This body swings between two fork tines, 70 mm apart, and carries a robot's tool drive. 200 a year.

Datum: wrist centre; x along the swing axis, y to the tool.
- Bearings, outer faces at x = ∓28: left 62 mm outside, 6 wide; right 42, 7 wide. Outside them go lip seals, 63 x 5 and 45 x 4.
- The drive's cup bolts on at x = -28: six M4 on a 19 mm circle, two 3 mm pins on 21, an 11 mm bearing in the middle. Round it a fixed sleeve, 50 mm outside, reaches x = -22. On the right another, 30 mm outside, reaches x = 21.
- Mitre gears meet at the centre and need 26 mm bores from the right and the front.
- Tool drive: 67 mm round, seated at y = 38 by four M4 on a 58.5 mm circle, centred by the 26 mm bore. Six M3 heads on a 44 mm circle stand 3 mm behind its face.
- Load: 120 N, 211 mm from the axis; 29 N m drive torque.
- Both gear spaces hold grease.
- To set the swing's zero, a gauge's 3 mm pin enters the top, up to 4 mm deep, at x = 22, y = 0.

Bores meet here from three sides and must be true to each other. The body is milled from a block of 6061-T6 in three set-ups; a casting would still need every one of these seats cut. Holes enter from all six sides, so the first set-up needs an indexing table: it cuts left, right, front and back in one clamping, and top and bottom take one each.

It is 68 mm wide, 1 mm clear of each tine. The back is rounded about the swing axis, and the front tapers to the tool drive's size.

On the left the cup stands on a 27 mm boss. Round it a groove, 58 mm wide, goes down to x = -21, so the body turns round the fixed sleeve with 1 mm to spare at its end. The gear room ends at x = -13, 8 mm behind the groove's floor. The cup's screw holes are blind and stop 2 mm short of that room, so the two grease spaces stay apart.

In front a 50 mm recess, 4 mm deep, swallows the six screw heads. The four M4 threads are set off the axes, clear of the large left bearing seat.

Drilled ways with M5 plugs lead grease into both spaces.

CAD program (FreeCAD, mm):

```python
"""Wrist body."""

import math

import FreeCAD as App
import Part
from FreeCAD import Vector

TIGHT = 0.01  # on the seats of pressed bearing rings (k5, M7), and on dowels and keys
LEAD = 0.5  # lead-in chamfer
PITCH = {3: 0.5, 4: 0.7, 5: 0.8, 6: 1, 8: 1.25, 10: 1.5, 12: 1.75}
RIGHT, LEFT, FRONT, BACK, UP, DOWN = (
    Vector(1, 0, 0), Vector(-1, 0, 0), Vector(0, 1, 0), Vector(0, -1, 0), Vector(0, 0, 1), Vector(0, 0, -1))


def facing(at, way):
    """The place at a point whose z looks along way."""
    across = FRONT if abs(way.x) > 0.99 else RIGHT
    return App.Placement(Vector(at), App.Rotation(across, way.cross(across), way, "ZXY"))


def ring(place, pcd, count, start=0):
    """Points on a bolt circle."""
    angles = [math.radians(start + 360 * k / count) for k in range(count)]
    return [place.multVec(Vector(pcd / 2 * math.cos(a), pcd / 2 * math.sin(a), 0)) for a in angles]


def thread_depth(size, length, grip):
    """The depth of thread for a screw whose head bears grip above the face."""
    return math.ceil(2 * (length - grip + 1.5 * PITCH[size])) / 2


CUP_SCREW, CUP_DOWEL = 4, 3  # the cup is centred in its bore, and has six screws and two dowels with diamond heads, whose lands bear along the circle
CUP_BOSS, CUP_BOSS_T, CUP_BOSS_PCD, CUP_DOWEL_PCD = 27, 2.5, 19, 21
TWIST_WAVE_D = 50
BEARING_685 = (5, 11, 5)
BEARING_6806 = (30, 42, 7)
BEARING_6710 = (50, 62, 6)
LEFT_BEND_SEAL, RIGHT_BEND_SEAL = (55, 63, 5), (35, 45, 4)
WRIST_W, WRIST_D, WRIST_FACE = 68, 76, 38
JOURNAL_X = 28
BEND_CUP_X = -28
BEND_CUP_AT, BEND_DOWEL_L = facing((BEND_CUP_X, 0, 0), LEFT), 8
GEAR_ROOM = 26
BEND_RELIEF = (CUP_BOSS, 58, -21)  # the groove round the cup's boss, and its floor
TWIST_AT = facing((0, WRIST_FACE, 0), FRONT)
TWIST_D = 67
TWIST_L = 42
TWIST_RING_STEP = (48, 3)

# Bores in line, widest first: (diameter, depth under the mouth), and True on those that fit.
BEND_BEARING_SEAT = (facing((-WRIST_W / 2, 0, 0), LEFT), [
    (*LEFT_BEND_SEAL[1:], True),
    (BEARING_6710[1] - TIGHT, WRIST_W / 2 - JOURNAL_X + BEARING_6710[2], True)])
BEND_DOWEL_SEATS = [(facing(point, LEFT), [(CUP_DOWEL, BEND_DOWEL_L - CUP_BOSS_T + 0.5)])
                    for point in ring(BEND_CUP_AT, CUP_DOWEL_PCD, 2, 90)]
BEND_PILOT_SEAT = (BEND_CUP_AT, [(BEARING_685[1] - TIGHT, 3, True), (8, 4)])
CROSS_SEAT = (facing((WRIST_W / 2, 0, 0), RIGHT), [
    (*RIGHT_BEND_SEAL[1:], True),
    (BEARING_6806[1] - TIGHT, WRIST_W / 2 - JOURNAL_X + BEARING_6806[2], True),
    (38, 14),
    (GEAR_ROOM, 47)])
TWIST_SEAT = (TWIST_AT, [(TWIST_WAVE_D, 4), (GEAR_ROOM, WRIST_FACE, True)])

TWIST_SCREW_POINTS = [point for turn in (55, 125) for point in ring(TWIST_AT, 58.5, 2, turn)]  # clear of the left wrist bearing's seat
BODY_PLUGS = [((-17, -WRIST_D / 2, 0), BACK), ((0, 0, WRIST_D / 2), UP), ((0, 0, -WRIST_D / 2), DOWN)]
BODY_WAYS, BEND_OUTLET = (21, 27, 27), (facing((BEND_RELIEF[2], -22, 0), LEFT), [(4, 5)])
ZERO_HOLE = (3, 4)


def outline(corners, x):
    """A polygon across x, from corners (y, z, radius)."""
    points = [Vector(x, y, z) for y, z, _ in corners]
    arcs = []
    for k, (_, _, radius) in enumerate(corners):
        corner = points[k]
        back = (points[k - 1] - corner).normalize()
        ahead = (points[(k + 1) % len(points)] - corner).normalize()
        half = back.getAngle(ahead) / 2
        inward = (back + ahead).normalize()
        reach = radius / math.tan(half)
        middle = corner + inward * (radius / math.sin(half) - radius)
        arcs.append((corner + back * reach, middle, corner + ahead * reach))
    edges = []
    for k, (start, middle, end) in enumerate(arcs):
        edges.append(Part.Arc(start, middle, end).toShape())
        edges.append(Part.LineSegment(end, arcs[(k + 1) % len(arcs)][0]).toShape())
    return Part.Face(Part.Wire(edges))


def spun(profile, place):
    """A round piece, from the corners (radius, z) of its half section."""
    points = [Vector(r, 0, z) for r, z in profile]
    face = Part.Face(Part.makePolygon(points + points[:1]))
    piece = Part.makeSolid(face.revolve(Vector(0, 0, 0), UP, 360))
    piece.Placement = place
    return piece


def tapped(size, depth, place, run=0):
    """A blind tapped hole, with the drill's run-on and point. run drills on, to make a way for grease."""
    r, core, deep = size / 2, (size - PITCH[size]) / 2, run or depth + 2 * PITCH[size]
    return spun([(0, 0.5), (r, 0.5), (r, -depth), (core, -depth), (core, -deep),
                 (0, -deep - core * math.tan(math.radians(20)))], place)


def bored(seat):
    """The bores of a seat."""
    mouth, steps = seat
    profile, top = [(0, 0)], 0
    for k, (d, depth, *fits) in enumerate(steps):
        # A narrow step before a bore leads into it by itself.
        if fits and (k == 0 or steps[k - 1][0] - d > 20):
            profile += [(d / 2 + LEAD, -top), (d / 2, -top - LEAD)]
        else:
            profile.append((d / 2, -top))
        profile.append((d / 2, -depth))
        top = depth
    return spun([*profile, (0, -top)], mouth)


def wrist_outline():
    r, nose = WRIST_D / 2, TWIST_D / 2 + 0.5
    return outline([(-r, -r, r - 0.5), (8, -r, 40), (WRIST_FACE, -nose, 2),
                    (WRIST_FACE, nose, 2), (8, r, 40), (-r, r, r - 0.5)], -WRIST_W / 2)


boss, groove, floor = BEND_RELIEF
body = wrist_outline().extrude(Vector(WRIST_W, 0, 0))
body = body.cut(bored(BEND_BEARING_SEAT))
cup_centre = Vector(BEND_CUP_X, 0, 0)
body = body.cut(Part.makeCylinder(groove / 2, floor - BEND_CUP_X, cup_centre, RIGHT))
body = body.fuse(Part.makeCylinder(boss / 2, floor - BEND_CUP_X, cup_centre, RIGHT)).removeSplitter()

for seat in (BEND_PILOT_SEAT, *BEND_DOWEL_SEATS, BEND_OUTLET, CROSS_SEAT, TWIST_SEAT):
    body = body.cut(bored(seat))

for point in ring(BEND_CUP_AT, CUP_BOSS_PCD, 6):
    body = body.cut(tapped(CUP_SCREW, thread_depth(CUP_SCREW, 12, CUP_BOSS_T), facing(point, LEFT)))
for point in TWIST_SCREW_POINTS:
    body = body.cut(tapped(4, thread_depth(4, 55, TWIST_L + TWIST_RING_STEP[1]), facing(point, FRONT)))
for (point, way), run in zip(BODY_PLUGS, BODY_WAYS):
    body = body.cut(tapped(5, thread_depth(5, 5, -0.3), facing(point, way), run))

# The zero mark, open at the top
zero_d, zero_depth = ZERO_HOLE
body = body.cut(Part.makeCylinder(zero_d / 2, zero_depth + 1, Vector(22, 0, WRIST_D / 2 - zero_depth)))

result = body.removeSplitter()
Part.show(result)
```
